A camera cage tilts between two arms. On the side without a motor it turns on this shaft. Datum: the bearing's face toward the camera, z away from the camera.

1. Bearing 6803: bore 17 mm, 5 mm wide, from z = 0 to 5. Its inner ring is 19.9 mm across at the face, and must be clamped without touching the outer ring.
2. Cage block: bears on the inner ring at z = 0, with a seat 17.05 mm across and 1.5 mm deep. Two 2.9 mm holes lie opposite each other on an 11 mm circle; M2.5 screws reach z = 3.8.
3. The camera's wires pass through the middle in a sleeve of 5 mm outside diameter, and twist as the cage tilts from 45° up to 90° down.
4. Load: half of a 0.9 kg cage at 10 g, 44 N.
5. One per aircraft, 100 a year.

The shaft has to centre the cage, clamp a bearing and let wires through, all inside a 17 mm bearing bore. One turned piece does it.

The journal is 17 mm across and runs 1.3 mm past the bearing into the block's seat, stopping 0.2 mm short of its bottom, so the block and a 19.6 mm head squeeze only the inner ring. The head is 3 mm thick.

The 5 mm bore holds the wires' sleeve, and is eased at the outer end. That leaves a ring 6 mm thick for the two M2.5 threads, with 1.75 mm of metal on either side of each. They are tapped from the camera's side, 6.5 mm deep, so the outer end stays smooth for the wires. The screws engage over 5.1 mm.

The 44 N hardly loads the shaft. 7075-T6 is chosen for the short, thin-walled threads. Journal and bore are turned first, then the head.

CAD program (FreeCAD, mm):

```python
"""Idle shaft."""

import math
import FreeCAD as App
import Part
from FreeCAD import Vector

DOWN = Vector(0, 0, -1)
PITCH = {2: 0.4, 2.5: 0.45, 3: 0.5, 4: 0.7}  # metric coarse
PIVOT_BOLTS = 11
PIVOT_BORE = 5
IDLE_SHAFT = [(PIVOT_BORE / 2, -1.3), (8.1, -1.3), (8.5, -0.9), (8.5, 5), (9.8, 5), (9.8, 8), (3.3, 8), (PIVOT_BORE / 2, 7.2)]
PIVOT_TURN = 30


def half_section(profile):
    """A turned piece's half section, from (radius, z) points."""
    points = [Vector(r, 0, z) for r, z in profile]
    return Part.Face(Part.makePolygon(points + points[:1]))


def on_circle(radius, angles):
    return [(radius * math.cos(math.radians(a)), radius * math.sin(math.radians(a))) for a in angles]


def bolt_circle(diameter, count, start=0):
    return on_circle(diameter / 2, [start + k * 360 / count for k in range(count)])


def tapped(body, size, depth, point, way):
    """The body with a blind tapped hole at a point of the face that looks along way."""
    body = body.cut(Part.makeCylinder(size / 2, depth, point, -way))
    return body.cut(Part.makeCylinder((size - PITCH[size]) / 2, depth + 2 * PITCH[size], point, -way))


PIVOT_SCREWS = bolt_circle(PIVOT_BOLTS, 2, PIVOT_TURN)
profile = IDLE_SHAFT

shaft = half_section(profile).revolve(Vector(0, 0, 0), Vector(0, 0, 1), 360)
for x, y in PIVOT_SCREWS:
    shaft = tapped(shaft, 2.5, 6.5, Vector(x, y, profile[0][1]), DOWN)

result = shaft
Part.show(result)
```
